To see which way a robot's tool flange points, the fitter needs a raised mark on its front, in line with the marks on the two rings above. The flange is a 90 mm round disc with a vertical axis. A radial M3 thread, 7 mm deep, lies on its front and serves as datum. The flange's upper face, where a larger ring begins, is 8 mm above the thread; the tool face is 12 mm below it. Nothing may stick out beyond 52 mm from the axis, nor come loose or tilt when a gripper is changed. There is no load apart from knocks, and the hall is dusty. We fit 200 a year.

A small milled block of 6061 does this, held by one countersunk M3 screw. Its back is hollowed to the flange's 45 mm radius. A hollow back seats only when the block stands upright, so a single screw also keeps it from turning.

The block is 16 mm wide and 11 mm high: 5 mm above the screw and 6 below. That leaves 3 mm to the ring above and 6 to the tool face. It is 4.5 mm thick at the middle, so its front lies 49.5 mm from the axis, inside the 52 mm limit. The 6.8 mm countersink takes the screw's head level with the front, where nothing can catch on it. The block is painted.

The model, in CadQuery:

```python
"""Flange zero block."""

import cadquery as cq

CLEAR = {3: 3.4, 4: 4.5, 5: 5.5, 6: 6.6, 8: 9, 10: 11}

FLANGE_R = 45
BLOCK_T = 4.5


def zero_block(r, width, below, above):
    """A zero block on the front of a ring of radius r; below and above count from its screw."""
    ring = cq.Workplane("XY", origin=(-r, 0, -below)).circle(r).extrude(below + above)
    return (
        cq.Workplane("XY", origin=(-2, 0, -below))
        .box(BLOCK_T + 2, width, below + above, centered=(False, True, False))
        .cut(ring)
        .faces(">X")
        .workplane(origin=(0, 0, 0))
        .cskHole(CLEAR[3], 6.8, 90)
    )


result = zero_block(FLANGE_R, 16, 6, 5)
```
